A rotor motor sits on a nylon mount at the end of a drone's arm. The arm's tube runs right under it and hides the motor's own screws, so motor and adapter must come off together. Design that adapter.

From the rotor axis, x along the arm:
- Motor: base 33 mm across, four M3 threads 3.5 mm deep on a 25 mm circle, at 45° to the axes. Its shaft end stands 1.2 mm below the base.
- Mount: a flat seat in a round recess of 33.6 mm, with a spigot 13.7 mm across and 2 mm high, which is bored 9 mm wide down to the seat. Four M2.5 screws come up at (±3.5, ±11.8) and stand 2.5 mm above the seat. There are pockets for M3 heads.

The rotor pulls up with 20 N and twists with 0.45 N m. It works in rain. Yearly need: 240.

Two sets of screws meet here, and both must hold in metal. A flat disc does it, cut by laser from 3 mm 7075-T6; its four threads are drilled and tapped in a jig, and it is anodised.

The disc is 33 mm across, like the motor's base. A 14 mm bore drops over the 13.7 mm spigot and centres the plate, while the shaft's end stands free inside.

Thickness follows from the screws. At 3 mm, an M3 × 6 from below enters the motor by 3 mm and stops short of the thread's 3.5. The same 3 mm holds the full 2.5 mm of each M2.5 screw.

The M3 holes are 3.4 mm, and about 3 mm of metal remains between each and the nearest thread. The twist puts only 0.45 / (4 × 0.0123) = 9 N sideways on each M2.5 screw, so clamping carries it.

CAD program (build123d, mm):

```python
"""Motor plate. Takes the motor's four screws; motor and plate come off together."""

import math
from build123d import *

POD_D = 33
MOTOR_PLATE_T, MOTOR_PLATE_BORE, PLATE_SCREWS = 3, 14, [(x, y) for x in (3.5, -3.5) for y in (11.8, -11.8)]
MOTOR_PCD = 25
CLEAR = {1.6: 1.8, 2: 2.4, 2.2: 2.5, 2.5: 2.9, 3: 3.4, 5: 5.5}
CUT = Mode.SUBTRACT


def polar(radius, angle, about=(0, 0)):
    return about[0] + radius * math.cos(math.radians(angle)), about[1] + radius * math.sin(math.radians(angle))


def square_on(pcd):
    """Four holes on a circle, between the axes."""
    return [polar(pcd / 2, 45 + 90 * k) for k in range(4)]


def slab(sketch, low, high, plane=Plane.XY, mode=Mode.ADD):
    """Extrudes a sketch between two heights over a plane."""
    extrude(plane.offset(low) * sketch, high - low, dir=plane.z_dir, mode=mode)


def bosses(spots, d, low, high, plane=Plane.XY, mode=Mode.ADD):
    with BuildSketch() as circles:
        with Locations(*spots):
            Circle(d / 2)
    slab(circles.sketch, low, high, plane, mode)


def holes(spots, d, low, high, plane=Plane.XY):
    bosses(spots, d, low, high, plane, CUT)


ORIGIN = [(0, 0)]

with BuildPart() as plate:
    bosses(ORIGIN, POD_D, 0, MOTOR_PLATE_T)
    holes(ORIGIN, MOTOR_PLATE_BORE, 0, MOTOR_PLATE_T)
    holes(square_on(MOTOR_PCD), CLEAR[3], 0, MOTOR_PLATE_T)
    holes(PLATE_SCREWS, 2.5, 0, MOTOR_PLATE_T)

result = plate.part
```
